Design the body of a small screw actuator that tilts a robot's cutter head under water.

- Datum: the gearmotor's output face, forward positive.
- Gearmotor: 21.96 in diameter, 64 long behind the datum, to be bonded in.
- Thrust bearing: 22 in diameter, from 5 to 15. A lock nut 15 across turns between motor and bearing.
- Front and rear end pieces: each has a 6 mm spigot with an O-ring 21.5 x 1 on its first 2 mm and a thread M23x0.75 on the other 4. The front spigot clamps the bearing; the rear one ends 0.5 behind the motor.
- Load: 1.1 kN, pushing and pulling between the end pieces.
- Sewage and knocks from the pipe wall.
- 60 a year.

The units inside set the length: 6.5 for the rear spigot, 64 for the motor, 5 for the lock nut, 10 for the bearing and 6 for the front spigot make 91.5 mm.

A 5 mm web with a 19 mm hole separates motor and bearing. The lock nut turns in it, and its front face takes the screw's thrust on a ledge 1.5 wide: 1,100 N / 97 mm² = 11 MPa.

The outside is 26 mm. That leaves 2 mm round the motor, 1.5 at the threads and at least 1.1 at the mouths, where a lead-in guides the O-rings. The pull gives only about 10 MPa at the threads, so the wall is there for knocks and thread depth. 7075 resists dents better than softer alloys, and anodising protects it.

It is turned from the rear, then from the front, as the web closes off a straight run through.

The model, in CadQuery:

```python
"""Actuator tube, along z, which points forward; the gearmotor's output face, the brief's datum, lies at z = 91.5."""

import cadquery as cq

SEAT = 0.02
TUBE_R = 13
TUBE_FROM = 21
TUBE_TO = 112.5
TUBE_THREAD = 23
TILT_MOTOR_AT = 91.5
TILT_BEARING_AT = 96.5


def half_section(*corners):
    """Corners (radius, z) of a turned piece."""
    return cq.Workplane("XZ").polyline(corners).close()


def tube_mouth(face, way):
    """Corners of the bore that takes an end piece's spigot, from the tube's end face inward."""
    r = TUBE_THREAD / 2
    return [(r + 0.4, face), (r + 0.1, face + 0.4 * way), (r + 0.1, face + 2 * way), (r, face + 2 * way), (r, face + 6.5 * way)]


seat = 11 - SEAT / 2
tube = half_section(
    (TUBE_R, TUBE_FROM), (TUBE_R, TUBE_TO), *tube_mouth(TUBE_TO, -1), (seat, TUBE_TO - 6.5), (seat, TILT_BEARING_AT), (9.5, TILT_BEARING_AT),
    (9.5, TILT_MOTOR_AT), (11, TILT_MOTOR_AT), (11, TUBE_FROM + 6.5), *reversed(tube_mouth(TUBE_FROM, 1)),
).revolve(360, (0, 0, 0), (0, 1, 0))

result = tube
```
